- Needed: 100,000 a year, for outdoor use on roofs.
- The part presses a roof hook's upright leg against a brace behind it, and at the same time locks the pair to a toothed rail.
- Datum: x up the roof from the rail's outer face, z from the rafter, y from the middle.
- Leg: 30 mm wide, with a raised bead 3.5 mm high and 11 mm flat on top, its crown at x = 30.
- Toothed lip: z 33 to 36, tips at x = 14.9, gap bottoms at x = 12.9, pitch 5.4 mm, a gap at y = ±18.9.
- Screw: M8 at z = 29, with a 15 mm washer on this part's uphill face, pulling down the roof with 8 kN.
- Brace: wings at y = ±16 to ±20, with top edges at z = 27.8.
- Backed off 3.75 mm uphill, the part must leave the gaps but still not lift off the lip.

The screw's pull has to reach both the leg and the teeth, so the part is a U: a web across the leg and a cheek past each side of it. It is blanked and pressed from 4 mm stainless 304.

The web's bead is 3.2 mm high over the leg's 3.5 mm, so it bears on the crown near the screw and leaves 0.3 mm at the shoulders. Its flat is 16.4 mm wide and seats the washer. An apron 30 mm wide hangs between the wings to z = 14 and backs more of the leg.

The cheeks stand on z = 28, just above the wings. Each has a slot 3.15 mm high for the 3 mm lip. The slot's root is coined to an 80 degree point at y = ±18.9, so both points find gaps together. The cheeks reach x = 10. Backed off, they end at 13.75 and still lap the tooth tips by about 1.1 mm.

The part in OpenSCAD (millimetres):

```openscad
// Collar.

$fn = 96;

CLEAR_D = 8.5;
BASE_H = 36;
BASE_T = 3;
// the lip's teeth and the gaps between them
TOOTH_X = 14.9;
GAP_PITCH = 5.4;
GAP_R = 2.4;
TOOTH_FLANK = 60;
TOOTH_R = 0.3;
STRIP_T = 6;
LEG_X = 30;
LEG_BEAD_H = 3.5;
LOWER_SCREW_Z = 29;
CLAMP_W = 40;
CLAMP_T = 4;
CLAMP_R = 2;
CLAMP_BEAD_R = 1;
CORNER_R = 3;
SHOULDER_GAP = 0.3;  // the web bears on the leg's bead, close to the screw, and its bends clear the leg's edges
COLLAR_FLAT = 16.4;
COLLAR_TOP = 46;
CHEEK_X = 10;  // released, the cheeks still lap the teeth
CHEEK_Z = 28;
APRON_Z = 14;
APRON_W = 30;
// under the tall lip, and the slope of the point that finds a gap
JAW_PLAY = 0.15;
JAW_FLANK = 50;
COLLAR_X = LEG_X + CLAMP_T;
BRACE_X = LEG_X - STRIP_T;
COLLAR_BEAD_H = LEG_BEAD_H - SHOULDER_GAP;
TOOTH_SLOPE = tan(TOOTH_FLANK);
ROUNDING = 1 / cos(TOOTH_FLANK) - 1;
JAW_X = TOOTH_X - GAP_PITCH / 2 * TOOTH_SLOPE + (TOOTH_R + GAP_R) * ROUNDING;  // the bottom of a gap
JAW_Y = 7 * GAP_PITCH / 2;
WEB_W = CLAMP_W - 2 * (CLAMP_T + CLAMP_R);

front = COLLAR_X + CLAMP_T;
ARC_STEPS = 24;
eps = 0.01;

function arc(centre, r, from, to, first = 0) =
    [for (i = [first:ARC_STEPS])
        let (a = from + (to - from) * i / ARC_STEPS)
        centre + r * [cos(a), sin(a)]];

function reversed(points) = [for (i = [len(points) - 1:-1:0]) points[i]];
function mirrored(points) = [for (p = points) [p.x, -p.y]];

// Half of the beaded section at a distance from its middle line, from the centre outward.
function half_section(side) =
    let (
        span = CLAMP_T + 2 * CLAMP_BEAD_R,
        turn = acos(1 - COLLAR_BEAD_H / span),
        crown = [COLLAR_X - CLAMP_T - CLAMP_BEAD_R, COLLAR_FLAT / 2],
        foot = crown + span * [cos(turn), sin(turn)],
        bend = [COLLAR_X - COLLAR_BEAD_H - CLAMP_T - CLAMP_R, WEB_W / 2]
    )
    concat(
        arc(crown, span / 2 + side, 0, turn),
        arc(foot, span / 2 - side, 180 + turn, 180, first = 1),
        arc(bend, CLAMP_R + CLAMP_T / 2 + side, 0, 90),
        [[CHEEK_X - eps, (CLAMP_W - CLAMP_T) / 2 + side]]
    );

module rounded_rectangle(size, r) {
    offset(r = r) offset(delta = -r) square(size);
}

module collar_form(ends = 0) {
    outer = half_section(CLAMP_T / 2);
    inner = half_section(-CLAMP_T / 2);
    translate([0, 0, APRON_Z - ends])
        linear_extrude(COLLAR_TOP - APRON_Z + 2 * ends)
            polygon(concat(mirrored(reversed(outer)), outer, reversed(inner), mirrored(inner)));
}

// The room of the tall lip in the collar's cheeks: the root of each jaw is a point, seven gaps from the other.
module jaw_room() {
    point = [for (y = [CLAMP_W / 2 + eps, JAW_Y, CLAMP_W / 2 - CLAMP_T - eps])
        [JAW_X + abs(y - JAW_Y) * tan(JAW_FLANK), y]];
    side = concat([[0, CLAMP_W / 2 + eps]], point);
    translate([0, 0, BASE_H - BASE_T - JAW_PLAY])
        linear_extrude(BASE_T + JAW_PLAY)
            polygon(concat(mirrored(side), reversed(side)));
}

module outline() {
    rotate([90, 0, 0])
        linear_extrude(2 * CLAMP_W, center = true)
            translate([CHEEK_X, CHEEK_Z])
                rounded_rectangle([front - CHEEK_X, COLLAR_TOP - CHEEK_Z], CORNER_R);
    // the apron hangs between the wings
    translate([BRACE_X, 0, 0])
        rotate([90, 0, 90])
            linear_extrude(front - BRACE_X)
                translate([-APRON_W / 2, APRON_Z])
                    rounded_rectangle([APRON_W, BASE_H - APRON_Z], CORNER_R);
}

difference() {
    intersection() {
        outline();
        collar_form(ends = eps);
    }
    jaw_room();
    translate([BRACE_X, 0, LOWER_SCREW_Z])
        rotate([0, 90, 0])
            cylinder(d = CLEAR_D, h = front - BRACE_X);
}
```
